The lower end of a compass's right leg comes off to make room for accessories. It carries a 2 mm lead, 18.5 mm long, of which 7.5 mm stands out.

Measure from the top face, which butts against a socket 7.8 mm wide and 7.2 mm thick. A brass shank 3.5 mm in diameter stands up 10 mm on the centreline; a further 9 mm, partly knurled, is there for you to hold.

The lead leaves at a point 24.1 mm down and 2 mm inward, and leans 7° inward. A clamp bolt crosses it 5.4 mm above that mouth. From the inner side come its hammer head, 7.5 mm along the lead, 4 mm wide and 2.1 mm high, and a 3.8 mm neck. Its M2.5 stem ends in an 8.5 mm washer, seated 3.6 mm outward of the lead's axis.

Loads at the bolt: 20 N outward or 10 N sideways, by misuse. The lead takes 2 N. Make 300,000 a year.

The holder must keep its shank under 20 × 18.7 = 370 N mm of bending at the joint. It is moulded in PA6-GF30 round the shank, so the plastic fills the knurl and no press fit or glue is needed. The body continues the socket's 7.8 × 7.2 mm section, which leaves about 1.8 mm of plastic in front of the shank and behind it.

The lead's bore is 2.1 mm in diameter and 13 mm deep. That gives 2 mm of adjustment beyond the 11 mm of lead inside, and still leaves about 2 mm of plastic below the shank.

The bolt's seat is open on the inner face and shaped to the hammer head, which keeps the eye in line and lies sunk. The bolt has 0.3 mm of room to be drawn outward. On the outer side the foot is cut back to a flat, parallel to the lead, for the washer. Three ribs run down the front.

The model, in CadQuery:

```python
"""Lead holder. The origin is on the centreline, 15.6 mm above the top face, which is the seam; x points outward."""

import math

import cadquery as cq

SLIDE_DRAFT = 0.6
REACH = 40  # length of the side cores
BORE_PLAY = 0.1
EDGE_R = 0.5
LEG_W = 7.8
SEAM_AT = 15.6
FOOT_AT, FOOT_IN, TOE_IN, FOOT_FACE, FOOT_H, FOOT_BOLT_AT = 39.7, 2, 7, 3.6, 12.4, 5.4
RIB_R, RIB_H, RIB_PITCH, LONG_RIBS_FROM, LONG_RIBS_TO = 0.7, 0.4, 1.6, 17, (36.7, 30.3, 24.3)
LOWER_T = 7.2
TIP_BORE_L = 13
SHANK_D = 3.5
SHANK_L = 10
SHANK_IN = 9
BOLT_D = 2.5
TIP_EYE_D = 3.8
EYE_RIM = 0.9
DRAW = 0.3
HAMMER_L = 7.5
HAMMER_W = 4
TIP_D = 2


def foot_point(x, z):
    """A point of the tilted foot, measured from the mouth of the bore, in the XZ plane."""
    a = math.radians(TOE_IN)
    return (
        -FOOT_IN + x * math.cos(a) + z * math.sin(a),
        -FOOT_AT - x * math.sin(a) + z * math.cos(a),
    )


def drafted(outline):
    """A convex outline in the XZ plane, drafted both ways from the parting plane."""
    return (
        cq.Workplane("XZ")
        .polyline(outline)
        .close()
        .extrude(LOWER_T / 2, both=True, taper=SLIDE_DRAFT)
    )


def lower_leg():
    """The length of a right lower leg below the seam, with ribs and foot outline."""
    slope = math.tan(math.radians(TOE_IN))
    side = LEG_W / 2
    toe = foot_point(FOOT_FACE, 0)
    step = foot_point(FOOT_FACE, FOOT_H)

    # The full width down to the step, and the narrower foot, meet in a sharp inner corner
    shin = drafted([
        (side, -SEAM_AT),
        (-side, -SEAM_AT),
        (-side, step[1] + (side + step[0]) * slope),
        (side, step[1] - (side - step[0]) * slope),
    ])
    foot = drafted([
        (side, -SEAM_AT),
        (-side, -SEAM_AT),
        (-side, -FOOT_AT + (side - FOOT_IN) * slope),
        toe,
        (side, step[1] + (side - step[0]) / slope),
    ])
    leg = shin.union(foot)
    leg = leg.faces("<Y or >Y").edges("not >Z").fillet(EDGE_R)

    bend = RIB_R * math.sqrt(0.5)
    for k, end in enumerate(LONG_RIBS_TO):
        half = (end - LONG_RIBS_FROM) / 2
        origin = ((k - 1) * RIB_PITCH, RIB_R - RIB_H - LOWER_T / 2, -(LONG_RIBS_FROM + end) / 2)
        rib = (
            cq.Workplane("XZ", origin=origin)
            .moveTo(0, -half)
            .threePointArc((bend, RIB_R - half - bend), (RIB_R, RIB_R - half))
            .lineTo(RIB_R, half - RIB_R)
            .threePointArc((bend, half - RIB_R + bend), (0, half))
            .close()
            .revolve(360, (0, 0, 0), (0, 1, 0))
        )
        leg = leg.union(rib)
    return leg


def tip_clamp_rooms():
    # Bore up z from its mouth for what is held, and the keyed seat of the clamp bolt that crosses it along x
    bore = (
        cq.Workplane("XY", origin=(-BORE_PLAY / 2, 0, TIP_BORE_L))
        .circle((TIP_D + BORE_PLAY) / 2)
        .extrude(-REACH)
    )
    seat_plane = cq.Workplane("YZ", origin=(TIP_D / 2 + EYE_RIM + DRAW, 0, FOOT_BOLT_AT))
    eye = seat_plane.circle((TIP_EYE_D + BORE_PLAY) / 2).extrude(-REACH)
    bolt = seat_plane.circle(BOLT_D / 2 + BORE_PLAY).extrude(LEG_W / 2)
    hammer = (
        cq.Workplane("YZ", origin=(DRAW + BORE_PLAY, 0, FOOT_BOLT_AT))
        .circle(HAMMER_L / 2 + BORE_PLAY)
        .extrude(-REACH)
        .intersect(seat_plane.rect(HAMMER_W + BORE_PLAY, 2 * HAMMER_L).extrude(-REACH))
    )
    seat = eye.union(hammer).union(bolt)
    return [
        room.rotate((0, 0, 0), (0, 1, 0), TOE_IN).translate((-FOOT_IN, 0, -FOOT_AT))
        for room in (bore, seat)
    ]


def make_shank():
    # Knurled below the seam, where the lead holder is moulded round it
    return (
        cq.Workplane("XY", origin=(0, 0, -SEAM_AT - SHANK_IN))
        .circle(SHANK_D / 2)
        .extrude(SHANK_IN + SHANK_L)
    )


holder = lower_leg().cut(make_shank())
for room in tip_clamp_rooms():
    holder = holder.cut(room)

result = holder
```
